A drill press shows drilling depth on a fixed scale beside an upright rod that moves with the drill. This part sits on the rod's top and points at the scale. The datum is the rod's axis, at its top shoulder.
- Rod: 10 mm, with a knurled peg of 6.5 mm standing 5.3 mm above the shoulder. The part is pushed on at assembly and must neither turn nor come off.
- Scale: an upright face 3.1 mm nearer the user than the axis. Its ticks start 13.4 mm to the side, and the zero lies 3 mm below the shoulder.
- Stay at least 1.5 mm in front of the scale over the 50 mm stroke.
- Two nuts on the rod, 18.5 mm across corners, can be turned up to the shoulder and must stay free.
- Chips, oil, and knocks from hands.
- 5,000 machines a year, one on each.

The part carries little but its own grip and a knock now and then, so it is a small moulding, in acetal (POM). A round cap, 12 mm across and 8 mm high, goes over the peg, and a thin blade reaches out to the scale.

The hole is 6.42 mm for a 6.5 mm peg. That stretches the plastic by 0.08 / 6.5 = 1.2 %, and the knurl bites in and stops it turning. The hole is 5.8 mm deep, so the cap seats on the rod's shoulder before the peg touches its roof.

That stretch is why the part is acetal, which stands both it and the oil for good. ABS does not: with oil about, it can craze and split from roughly 0.5 %, less than half of this, and the cap would then come off. The mould allows for acetal's greater shrinkage.

The blade is 2.4 mm wide and its tip lies 15.5 mm from the axis. Set at about 25 degrees to the scale's face, it overlaps the start of the ticks and stays more than 1.5 mm in front of them.

The blade's lower edge runs level to 9.5 mm from the axis, just past the nuts' corners at 9.25 mm, and only then slopes down to the zero tick. Nothing is undercut along the rod's axis, so the mould needs no slides.

The model, in FreeCAD:

```python
"""Depth pointer, moulded in acetal (POM)."""

import math

import FreeCAD as App
import Part
from FreeCAD import Vector

MOULD_DRAFT = 1
PLASTIC_FILLET = 0.7
POINTER_PEG_D = 6.5
POINTER_GRIP = 0.08
POINTER_Z, POINTER_D, POINTER_H, POINTER_ROOF, POINTER_REACH, POINTER_BLADE = 450, 12, 8, 2.2, 15.5, 2.4
DEPTH_SCALE_Z = 447


def prism(corners, way):
    """A closed polygon, extruded."""
    return Part.Face(Part.makePolygon(corners + corners[:1])).extrude(way)


def edges_at(part, z):
    """The edges centred at a height."""
    return [e for e in part.Edges if abs(e.CenterOfMass.z - z) < 0.001]


def pointer_edge():
    """The blade's lower edge, from the rod's axis to 0.7 mm below the scale's zero, so that the tip's end lies across the tick."""
    return [(0, 0), (POINTER_REACH - 6, 0), (POINTER_REACH, DEPTH_SCALE_Z - POINTER_Z - 0.7)]


r, (_, knee, tip) = POINTER_D / 2, pointer_edge()

# Blade: side view, with its upper corner rounded
corners = [(r / 2, 0), knee, tip, (tip[0] - 0.2, tip[1] + 1.8), (knee[0] + 1, POINTER_H - 3.5), (r / 2, POINTER_H - 1.5)]
blade = prism([Vector(x, -r, z) for x, z in corners], Vector(0, 2 * r, 0))
bend = Vector(knee[0] + 1, 0, POINTER_H - 3.5)
blade = blade.makeFillet(6, [e for e in blade.Edges if e.CenterOfMass.distanceToPoint(bend) < 0.001])

# Blade: thickness, drafted upwards from the tip
height = 2 * POINTER_H
low = POINTER_BLADE / 2
high = low - height * math.tan(math.radians(MOULD_DRAFT))
section = [(-low, tip[1]), (low, tip[1]), (high, tip[1] + height), (-high, tip[1] + height)]
blade = blade.common(prism([Vector(0, y, z) for y, z in section], Vector(2 * POINTER_REACH, 0, 0)))

# Cap that goes over the rod's peg
rod = Part.makeCone(r, r - 0.2, POINTER_H)
rod = rod.makeFillet(1.5, edges_at(rod, POINTER_H))
pointer = blade.fuse(rod).removeSplitter()

# Fillet where the blade's sides and top meet the cap
joint = [e for e in pointer.Edges if r - 1 < e.CenterOfMass.x < r and 0.1 < e.CenterOfMass.z < POINTER_H - 2]
pointer = pointer.makeFillet(PLASTIC_FILLET, joint)

# Bore for the peg, with a rounded roof
bore = Part.makeCylinder((POINTER_PEG_D - POINTER_GRIP) / 2, POINTER_H - POINTER_ROOF)
bore = bore.makeFillet(PLASTIC_FILLET, edges_at(bore, POINTER_H - POINTER_ROOF))

result = pointer.cut(bore)
Part.show(result)
```
